The front bumper of a floor robot ends too high to keep toes and splashes away from the castor and brushes behind it. Something must close the space below.

Datum: the outer face of the bumper's steel carrier, forward positive, and the floor.
- In plan that face has, on each side of the nose, arcs of radius 380 mm over 20 degrees, 195 mm over 60 and 980 mm over 10, then 50 mm straight.
- The carrier's lower edge is 64 mm above the floor. From 76 mm up, an air cushion covers it, 14 mm proud at its foot. The cushion must touch upright obstacles first.
- The castor sweeps a circle of radius 82 mm centred 110 mm behind the face at the nose.
- At each side the brush deck's rubber skirt comes to 18 mm behind the face.
- Brushes 52 mm high, with driving lugs that stand 9 mm above that, are pulled out forward beneath the carrier by hand.
- The lower edge should be 25 to 45 mm above the floor, for sills and ramps.

1,000 a year, wet and often knocked.

It has to give way to a brush and spring back, so it is a rubber lip. I compression-mould it in EPDM to the carrier's plan; a straight strip would have to be forced round the 195 mm corners.

Only the band from 64 to 76 mm on the carrier is free for fixing. The apron's head fills it: 11.5 mm high and 8 mm thick at the top, bonded along the whole face. It stays 6 mm behind the front of the cushion's foot, so the cushion meets an upright obstacle first.

Below the carrier the lip thins to about 4 mm, and to 3 mm across its toe, and curls back until the toe is 10 to 13 mm behind the face. The castor still has 15 mm of clearance, and the deck's skirt 5 mm. The curve continues the cushion's round foot and leads toes away.

The toe is 36 mm above the floor. A brush lifts it by 16 mm with its body and by 25 mm with its lugs, which are 61 mm above the floor and pass under the steel with 3 mm to spare.

CAD program (FreeCAD, mm):

```python
"""Bumper apron. The origin is on the floor, 410 mm behind the carrier's face at the nose, and forward is -y. Insets run back from a line 20 mm ahead of that face."""

import FreeCAD as App
import Part
from FreeCAD import Vector
from math import cos, radians, sin

NOSE, BUMPER_ARCS, BUMPER_TAIL = -430, [(400, 20), (215, 60), (1000, 10)], 50
TUBE_DEPTH = 20
BUMPER_FOOT = 64  # of its steel carrier; a brush slides out under it, and bends the apron aside
APRON_FACE, APRON_T = [(30, 36), (19, 54), (12, 75.5)], 3


def bumper_point(turn, side=1):
    """The place on the bumper's plan where it has turned so many degrees from the nose."""
    x, y, done = 0, NOSE, 0
    for r, sweep_angle in BUMPER_ARCS:
        a, b = radians(min(done, turn)), radians(min(done + sweep_angle, turn))
        x, y, done = x + r * (sin(b) - sin(a)), y + r * (cos(a) - cos(b)), done + sweep_angle
    return Vector(side * x, y, 0)


def bumper_line(tail=BUMPER_TAIL):
    """The bumper's plan, from its right end round the nose to its left end."""
    first, second = BUMPER_ARCS[0][1], BUMPER_ARCS[0][1] + BUMPER_ARCS[1][1]
    turns = [-90, -second, -first, first, second, 90]
    at = lambda turn: bumper_point(abs(turn), 1 if turn > 0 else -1)
    back = Vector(0, tail, 0)
    arcs = [Part.Arc(at(a), at((a + b) / 2), at(b)).toShape() for a, b in zip(turns, turns[1:])]
    return Part.Wire([Part.makeLine(at(-90) + back, at(-90)), *arcs, Part.makeLine(at(90), at(90) + back)])


def make_bumper_apron():
    """A soft lip, bonded to the carrier's foot, that curls in under the air tube and keeps toes and splashes off the castor and the brushes."""
    (toe, low), (_, middle), (_, high) = APRON_FACE
    back, behind = TUBE_DEPTH - 0.1, (APRON_FACE[1][0] + 1.5 * APRON_T, middle)
    end = bumper_point(90, -1) + Vector(0, BUMPER_TAIL, 0)
    corners = [*APRON_FACE, (back, high), (back, BUMPER_FOOT), behind, (toe + APRON_T, low)]
    p = [end + Vector(inset, 0, z) for inset, z in corners]
    section = Part.Wire([
        Part.Arc(p[0], p[1], p[2]).toShape(),
        Part.makeLine(p[2], p[3]),
        Part.makeLine(p[3], p[4]),
        Part.Arc(p[4], p[5], p[6]).toShape(),
        Part.makeLine(p[6], p[0]),
    ])
    return bumper_line().makePipeShell([section], True, False).removeSplitter()


result = make_bumper_apron()
Part.show(result)
```
